Design the seal between a servo motor's rear cover and its housing. It must keep out dust and water jets (IP65) for years at up to 110 °C, and stay put while the cover is handled upside down and fitted.

The cover has a groove 1.7 mm deep, 1.4 mm wide at its floor and 1.7 mm at its mouth. The housing's face is flat and machined, and metal meets metal.

The groove's middle runs 1.35 mm outside this outline (right half, x/y/corner radius, mirrored): 8.5/27.5/4, 11.5/30.3/3, 23.2/30.3/3.5, 22.5/13.2/7, 30.7/8.8/3, 30.7/-11/3, 24.8/-14.3/4, 24.8/-18/3, 19.5/-23/3, 13.3/-23/6.5, 9.2/-30.7/3. Yearly need: 20,000.

The path has tight corners both ways, and a straight cord would climb out of them. So I mould the seal to its outline, in FKM for lasting heat at 110 °C.

The section is 1 mm wide and 2.2 mm high. Closing the joint squeezes it by 0.5 mm, or 23%. Rubber keeps its volume, so it needs room to spread: the section is about 2.1 mm² in a groove of 2.6 mm². The edges are rounded by 0.4 mm.

A strip 1 mm wide would drop out of the groove. Twelve round nubs, 1.8 mm across, are spaced along it. They are wider than the groove at their height and wedge against its walls. They start 0.45 mm above the floor and end at 1.55 mm, below the joint, so neither sealing face is interrupted. The mould parts half way up, which keeps the flash off both faces as well.

CAD program (build123d, mm):

```python
"""Cover seal."""

from build123d import *

ROOM = [(8.5, 27.5, 4), (11.5, 30.3, 3), (23.2, 30.3, 3.5), (22.5, 13.2, 7), (30.7, 8.8, 3), (30.7, -11, 3), (24.8, -14.3, 4), (24.8, -18, 3),
        (19.5, -23, 3), (13.3, -23, 6.5), (9.2, -30.7, 3)]   # right half: corners and their radii
SEAL_AT = 1.35                      # from the edge of the room
SEAL = (1, 2.2)                     # squeezed by 23%
SEAL_NUBS = (12, 1.8)               # number, diameter: they hold the seal in its groove
UP = (Align.CENTER, Align.CENTER, Align.MIN)


def room_outline(grow=0.0):
    """Outline of the encoder's room at the cover joint; the seal follows it."""
    corners = ROOM + [(-x, y, r) for x, y, r in reversed(ROOM)]
    with BuildSketch() as outline:
        Polygon(*[c[:2] for c in reversed(corners)], align=None)
        for x, y, radius in corners:
            fillet(outline.vertices().sort_by_distance((x, y, 0))[0], radius)
        if grow:
            offset(amount=grow)
    return outline.sketch


with BuildPart() as seal:
    with BuildSketch():
        add(room_outline(SEAL_AT + SEAL[0] / 2))
        add(room_outline(SEAL_AT - SEAL[0] / 2), mode=Mode.SUBTRACT)
    extrude(amount=SEAL[1])
    fillet(seal.edges().filter_by(Plane.XY), 0.4)
    (count, nub), middle = SEAL_NUBS, room_outline(SEAL_AT).wire()
    with Locations(*[middle @ ((k + 0.5) / count) + (0, 0, 0.45) for k in range(count)]):
        Cylinder(nub / 2, SEAL[1] / 2, align=UP)

result = seal.part
```
